Two sensors in a freezer sit in poured foam, yet service staff must be able to pull them out and push in new ones. One sleeve design should line both holes, so we need 3,000 a year.

Measure from the sleeve's outer end, flush with a steel skin that has a 12.2 mm hole. Both sensors have a 9.7 mm shank with an O-ring, 7.5 × 1.5, in a groove of 7.5 mm diameter, 8 mm in. The ring must keep damp air out.

- Door: a reed switch, worked by a magnet beyond the inner end. The sleeve meets a plastic frame at 101.5 mm.
- Cabinet: a temperature probe. It enters a heat exchanger at about -35 °C through a 9.8 mm stub, whose end is 92 mm in. The stub is 25 mm long.

Liquid foam must not get inside at either place.

Steel round the reed switch would draw off the magnet's field, so the sleeve is polycarbonate, which also stays tough at -35 °C. It is sawn from 12 mm tube with a 10 mm bore, and one end is turned.

The door sets the length: 101.5 mm, from skin to frame, closes the foam's way in. In the cabinet the same length slips 101.5 - 92 = 9.5 mm over the exchanger's stub and closes that joint too.

The bore sets the seal. Between it and the groove are (10 - 7.5) / 2 = 1.25 mm, so the 1.5 mm ring is squeezed by 17%.

Free, the ring measures 7.5 + 2 × 1.5 = 10.5 mm, more than the bore, and a square edge would cut it. The outer end therefore opens at 18 degrees over 1.5 mm, to about 11 mm, and both edges of this cone are rounded by 0.3 mm.

CAD program (CadQuery, mm):

```python
"""Sensor sleeve."""

import math
import cadquery as cq

DOOR_IN = -14
DOOR_OUT = -118
BREAKER_T = 2.5
SENSOR_D = 10
SENSOR_L = DOOR_IN - BREAKER_T - DOOR_OUT
LEAD_IN, LEAD_ANGLE, LEAD_R = 1.5, 18, 0.3  # length, slope and edges of the mouths that O-rings pass (ISO 3601-2)

bore, d, length = SENSOR_D, SENSOR_D + 2, SENSOR_L  # bore, outside and length; foamed in, so that what they hold can be changed
mouth_radius = bore / 2 + LEAD_IN * math.tan(math.radians(LEAD_ANGLE))

sleeve = (
    cq.Workplane("XZ")
    .polyline([
        (mouth_radius, 0),
        (d / 2, 0),
        (d / 2, length),
        (bore / 2, length),
        (bore / 2, LEAD_IN),
    ])
    .close()
    .revolve(360, (0, 0, 0), (0, 1, 0))
    .faces("%CONE")
    .edges("%CIRCLE")
    .fillet(LEAD_R)
)

result = sleeve
```
